In a robot's wrist a ball bearing, 45 x 68 x 12 mm, sits flush in a bore that is open to the rear. A bevel gear on its shaft pushes it out of that bore with about 0.55 kN at peak torque. A smaller bevel gear, on a second shaft that runs inside the first and bears on its end, adds about 0.32 kN the same way. Something has to keep the bearing in against both, 0.87 kN together. The bearing's face lies at the bottom of a round recess 90 mm across and 15 mm deep, and a reducer's pilot later fills the outer 5 mm of that depth. Four M4 threads lie on a 78 mm circle round the bearing. The shaft passes through at 42 mm diameter and turns. The room is closed, and 200 a year are needed.

Only the bearing's outer ring may be touched, so this is a flat washer: 89 mm outside, which drops into the 90 mm recess, and 60 mm inside. It covers the outer 4 mm of the bearing and stays 9 mm clear of the turning shaft.

It is laser-cut from 3.04 mm S235 and zinc-plated. With M4 cap heads it stands about 7 mm high in the 10 mm that the reducer leaves. The thrust is 0.22 kN on each screw, and the lever from bearing edge to screw circle is only 5 mm, so the sheet is stiff enough. Four 4.5 mm holes let it settle on the screws without any fitting work.

The model, in CadQuery:

```python
"""Stub retainer."""

import cadquery as cq

thick = 3.04

result = (
    cq.Workplane("XY")
    .circle(44.5)
    .circle(30)
    .extrude(thick)
    # screws
    .cut(
        cq.Workplane("XY")
        .polarArray(78 / 2, 180 / 4, 360, 4)
        .circle(2.25)
        .extrude(thick)
    )
)
```
